Fuses and plugs of a robot are reached through a flush hatch in its rear panel. This part sits behind the opening and gives the hatch something to rest on and screw to. All positions are from the opening's centre, seen from behind.

1. The panel is 1.21 mm steel with an opening of 192 x 86 mm. The part is fixed to its inner face for good.
2. The hatch, also 1.21 mm, must lie flush. Its four M3 screws are at (±90, ±37) mm.
3. An air duct on the hatch's inner side must pass through. It is 164 mm wide and reaches from 36 mm below centre to 35.4 mm above.
4. The shell's M4 earth stud is to sit 101 mm to the left, pointing inward.
5. The hatch is opened for each blown fuse, so the threads must last.

500 machines a year.

Panel and hatch have the same thickness, so a flat ring behind the opening brings the hatch flush without any bend. The ring is laser cut and coated with the shell, with the earth stud and the inner face round it masked, so that the earth terminal sits on bare steel.

Outside it measures 216 x 110 mm, which laps the panel by 12 mm all round for spot welds. Its opening is 168 x 75 mm: 2 mm clear of the duct at each side and at least 1.5 mm above and below.

That leaves lands of only 5.5 mm at top and bottom, too narrow for a nut. At the sides they are 12 mm wide, and the screws' places fall there.

The steel is 1.9 mm thick, heavier than the panel, because it carries four M3 clinch nuts in 4.2 mm holes. Steel nuts stand repeated opening better than threads cut in sheet. The earth stud's 4 mm hole lies in the strip behind the panel, so its head is covered.

CAD program (CadQuery, mm):

```python
"""Hatch frame."""

import cadquery as cq

FRAME = 1.9
CLINCH_HOLE = {3: 4.2, 4: 5.4, 6: 8.7}
HATCH = (192, 86)
HATCH_SCREW = (90, 37)
SHELL_EARTH = (-101, 0)


def four(x, y):
    return [(x, y), (x, -y), (-x, y), (-x, -y)]


window = (
    cq.Workplane("XY")
    .rect(2 * HATCH_SCREW[0] - 12, HATCH[1] - 11)
    .extrude(FRAME)
    .edges("|Z")
    .fillet(3)
)

result = (
    cq.Workplane("XY")
    .rect(HATCH[0] + 24, HATCH[1] + 24)
    .extrude(FRAME)
    .edges("|Z")
    .fillet(5)
    .cut(window)
    .faces(">Z")
    .workplane(origin=(0, 0, 0))
    .pushPoints(four(*HATCH_SCREW))
    .hole(CLINCH_HOLE[3])
    .faces(">Z")
    .workplane(origin=(0, 0, 0))
    .pushPoints([SHELL_EARTH])
    .hole(4)
)
```
